- Braces three 400 V bars against each other during a short circuit, in the transformer bay of a substation.
- Datum: the far face of a 1.5 mm steel partition, and the bars' common middle height.
- The bars run parallel to the partition, on edge, 40 mm high and 6.35 mm thick. Their middles are 71, 119 and 167 mm from it. They may settle up to 2 mm higher.
- Fixing: a double steel flange, 3 mm thick in all, stands 50 mm out from the partition, square to the bars. Two M6 × 16 bolts pass through it, 25 mm from the partition, at −10 and +45 mm.
- The bars are already bolted up when this part goes on; there is free room above them.
- Force: 10 kA, peak 17 kA, gives 1.2 kN per metre at 48 mm spacing, or up to 650 N on one bar.
- At least 12 mm from live metal to steel. Warm air, up to 70 °C.

Since the bars are in place first, the spacer must drop over them from above. That makes it a comb, open at the bottom.

It is milled from 12 mm G10 glass laminate, which insulates and is strong enough to take threads. The M6 bolts screw into the plate itself, so nobody has to hold nuts between the bars.

The three slots are 6.95 mm wide, 0.3 mm free on each side of a bar, so a bar is caught before it can gather speed. Their round ends lie 25 mm above the bars' middle, which leaves almost 3 mm over a bar's corners for settling.

The outermost tooth is the weakest, 21.5 mm wide. With 650 N at the bar's middle, 25 mm from the root: 650 × 25 / 925 mm³ = 18 MPa, small for this laminate.

Between the nearest slot and the steel flange 17 mm of surface remain.

CAD program (OpenSCAD, mm):

```openscad
// Link spacer. A comb on the partition's seam that braces the three phase links against a short circuit; x leads away from the partition, y up.

$fn = 96;

THICK = 6.35;
LV_WALL = 455;
BAR_W = 40;
BAR_T = THICK;
BAR_FLOAT = 5;  // from a bar's upper edge to the top of its slot in the comb
LINK_RUN_Y = [670, 622, 574, 526];
SPACER_T = 12;
SPACER_SCREWS = [[25, -10], [25, 45]];  // from the partition, and over the links' middle

runs = [for (i = [1 : len(LINK_RUN_Y) - 1]) LINK_RUN_Y[i] - LV_WALL];
u = BAR_T / 2 + 0.3;
v = BAR_W / 2;

// A slot along y, centred, with round ends.
module slot(long, wide) {
    hull()
        for (s = [-1, 1])
            translate([0, s * (long - wide) / 2])
                circle(d = wide);
}

module rectangle(u0, u1, v0, v1, r) {
    offset(r = r)
        offset(delta = -r)
            translate([u0, v0])
                square([u1 - u0, v1 - v0]);
}

linear_extrude(SPACER_T)
    difference() {
        rectangle(10, max(runs) + 25, -v - 5, v + 40, 3);
        for (x = runs)
            translate([x, -v])
                slot(2 * (BAR_W + BAR_FLOAT), 2 * u);
        for (p = SPACER_SCREWS)
            translate(p)
                circle(d = 6);
    }
```
